To stop a loaded drive tray rattling in its bay, each of its two steel sides gets a spring that the drive itself puts under load, 400,000 a year in all. From the tray's centre line and the front face of the steel cross wall that joins its sides, the side is 0.8 mm sheet with faces at 35.3 and 36.1, the widest drive's flank comes to 35.05, and the bay's wall is at 37. At one height the sheet has a window from 26 to 49.8 back and a slot from 58 to 60.6, both 4.8 high, and on its outside two 1.5 mm pegs at 63 and 71.4 that can be staked over; the drive's front end is set down inside, behind the window, and slid forward, and the spring must recover each time.

There is 0.9 mm outside the sheet and almost nothing inside, so the spring is a flat leaf woven through it: 0.2 mm stainless 301 strip, 4.2 wide to pass the 4.8 openings, stamped and bent in a progressive die.

Its root lies outside on the pegs, through 1.6 mm holes. It then passes through the slot, runs along the inside, and comes out in the window as a knee. From there it slants inward to a nose 30 mm from the centre line.

The drive pushes the nose out about 5 mm. Over the 19 mm from the window's edge that is 1.5 x 0.2 x 5 / 19² = 0.4% strain, within reach of hard spring strip. The knee, 8.5 mm from that edge, moves out by about a quarter as much as the nose, enough to meet the wall 0.9 mm away. Bends have a 1.2 mm inner radius, and the nose's end turns back so that it can't dig into the drive.

CAD program (FreeCAD, mm):

```python
"""Side spring."""

import FreeCAD as App
import Part
from FreeCAD import Vector

SHEET = 0.8
DRIVE_W = 70.1  # the widest drive
DIMPLE_H = 0.25
RAIL_IN = DRIVE_W / 2 + DIMPLE_H
RAIL_OUT = RAIL_IN + SHEET
LEAF = 0.2
LEAF_R = 1.2
LEAF_W = 4.2
LEAF_WINDOW_Y = (26, 49.8)
LEAF_SLOT_Y = (58, 60.6)
LEAF_PEGS_Y, LEAF_HOLE_Y, LEAF_END = (63, 71.4), 67.2, 75.2
PEG_HOLE = 1.6
LEAF_PATH = [(RAIL_OUT + LEAF / 2, LEAF_END), (RAIL_OUT + LEAF / 2, LEAF_SLOT_Y[1] - 0.5, LEAF_R), (RAIL_IN - LEAF / 2, LEAF_SLOT_Y[0] + 0.5, LEAF_R),
             (RAIL_IN - LEAF / 2, LEAF_WINDOW_Y[1] - 0.5, LEAF_R), (RAIL_OUT - LEAF / 2, 41.3, LEAF_R), (30, 30.5, LEAF_R), (30.5, 28.8)]


def strip(path, thickness, width):
    """A bent strip, from its middle line."""
    points = [Vector(p[0], p[1], -width / 2) for p in path]
    normals = [(b - a).normalize().cross(Vector(0, 0, 1)) for a, b in zip(points, points[1:])]

    # start, middle and end of each bend, on both faces of the strip
    right, left = [], []
    for p, corner, n0, n1 in zip(path[1:-1], points[1:-1], normals, normals[1:]):
        radius = p[2] + thickness / 2
        inward = -1 if n0.cross(n1).z > 0 else 1
        center = corner + (n0 + n1) * (inward * radius / (1 + n0.dot(n1)))
        bend = (n0, (n0 + n1).normalize(), n1)
        right.append([center + n * (thickness / 2 - inward * radius) for n in bend])
        left.append([center + n * (-thickness / 2 - inward * radius) for n in bend])

    first = points[0] + normals[0] * (thickness / 2)
    edges = []
    last = first
    for start, middle, end in right:
        edges.append(Part.LineSegment(last, start).toShape())
        edges.append(Part.Arc(start, middle, end).toShape())
        last = end
    for side in (thickness / 2, -thickness / 2):
        point = points[-1] + normals[-1] * side
        edges.append(Part.LineSegment(last, point).toShape())
        last = point
    for start, middle, end in reversed(left):
        edges.append(Part.LineSegment(last, end).toShape())
        edges.append(Part.Arc(end, middle, start).toShape())
        last = start
    point = points[0] - normals[0] * (thickness / 2)
    edges.append(Part.LineSegment(last, point).toShape())
    edges.append(Part.LineSegment(point, first).toShape())
    return Part.Face(Part.Wire(edges)).extrude(Vector(0, 0, width))


peg_holes = [
    Part.makeCylinder(PEG_HOLE / 2, LEAF, Vector(RAIL_OUT, y, 0), Vector(1, 0, 0))
    for y in (*LEAF_PEGS_Y, LEAF_HOLE_Y)
]
leaf = strip(LEAF_PATH, LEAF, LEAF_W).cut(peg_holes)

result = leaf
Part.show(result)
```
